Design the upper support and inlet seal of a vacuum motor that stands upright in a casing. Datum: the top face of the motor's head, and its axis.

- Head: 96 mm diameter, straight for 30 mm downward, with a 36 mm inlet in its top.
- Casing bore: 102 mm across at 3.7 mm above the datum, where it ends, and 101.4 mm at 26 mm below.
- A flat deck lies 5.2 mm above the datum, with a 44 mm opening over the inlet.
- The fan draws 16 kPa through that opening. No exhaust air from the casing may leak back into it.
- The motor weighs 0.7 kg, runs at 35,000 rpm and must touch neither casing nor deck.
- It is lowered into the casing with this part already on it; the deck is put on afterwards.
- 50,000 a year.

Support, isolation and sealing all want rubber at the same place, so one EPDM pressing does the three jobs.

It is a cap drawn over the head. The wall reaches 26 mm down and is moulded 1 to 1.3 mm smaller in radius than the head, so it grips without glue. It is 1.5 mm thick, and twelve upright ribs, 2 mm wide, bring it to 3 mm at its foot and 3.3 mm at the datum, so that on the head they follow the casing's taper. The gap is 2.7 to 3 mm, so only the ribs are squeezed, by about 10 %, which centres the motor.

A smooth wall that fills the gap and is squeezed by 30 % can't be pressed in. Rubber yields only by flowing aside, and over 26 mm such a wall bears on the casing with about 1 MPa. That is some 8 kN all round, so over 2 kN to push it down even when wetted, and a lasting 25 MPa of hoop stress in the casing's 2 mm ABS wall. The ribs bear on only 12 x 2 x 26 = 624 mm², with about 0.5 MPa. That is some 0.3 kN all round, so some 100 N should press it in when wetted, and the casing's wall stays under 5 MPa. How hard it is to press in has to be tried.

A 3 mm thick top lies over the head, with a 48 mm opening, wider than the deck's. Round it stands a ring that reaches 6 mm above the datum. The deck is at 5.2 mm, so it squeezes the ring by 0.8 mm and shuts off the exhaust side. Exhaust air can rise between the ribs, but no further than this ring.

Suction also pulls the motor up, with about 30 N against its 7 N of weight. The ring takes that at less than 0.1 MPa. The rest of the top stays 2.2 mm below the deck, so little hum crosses.

The model, in build123d:

```python
"""Fan sleeve. Rubber round the fan's head; its ring seals the inlet against the deck.
The motor's axis is the z axis; the datum, the top face of its head, lies at z = 128."""

import math
from build123d import *

DOCK_SEAM = 136
DOCK_WALL = 2.8
FAN_D = 96
FAN_Z = (22, 128)


def outline(*corners):
    """A face through corners (x, y) or (x, y, radius)."""
    if sum(a[0] * b[1] - b[0] * a[1] for a, b in zip(corners, corners[1:] + corners[:1])) < 0:
        corners = corners[::-1]
    face = Face(Wire.make_polygon([c[:2] for c in corners]))
    for corner in corners:
        if len(corner) > 2 and corner[2]:
            face = face.fillet_2d(corner[2], [min(face.vertices(), key=lambda v: math.dist((v.X, v.Y), corner[:2]))])
    return face


def turned(*profile, at=(0, 0)):
    """A profile of (r, z) or (r, z, radius), revolved about an upright axis."""
    section = Plane((*at, 0), x_dir=(0, 1, 0), z_dir=(1, 0, 0)) * outline(*profile)
    return Solid.revolve(section, 360, Axis((*at, 0), (0, 0, 1)))


DECK_UNDER = DOCK_SEAM - DOCK_WALL

r, top = FAN_D / 2, FAN_Z[1]
rib = Pos(0, 0, top - 26) * outline((r - 0.3, -1), (r + 2, -1), (r + 2, 1), (r - 0.3, 1))  # rooted in the wall
with BuildPart() as sleeve:
    add(turned((r - 1, top - 26), (r + 0.5, top - 26), (r + 0.2, top + 3), (28, top + 3), (27, DECK_UNDER + 0.8), (24, DECK_UNDER + 0.8), (24, top), (r - 1.3, top)))
    add([Solid.extrude(Rot(0, 0, 30 * k) * rib, Vector(0, 0, 26)) for k in range(12)])  # only these touch the casing, so the motor can be pressed in

result = sleeve.part
```
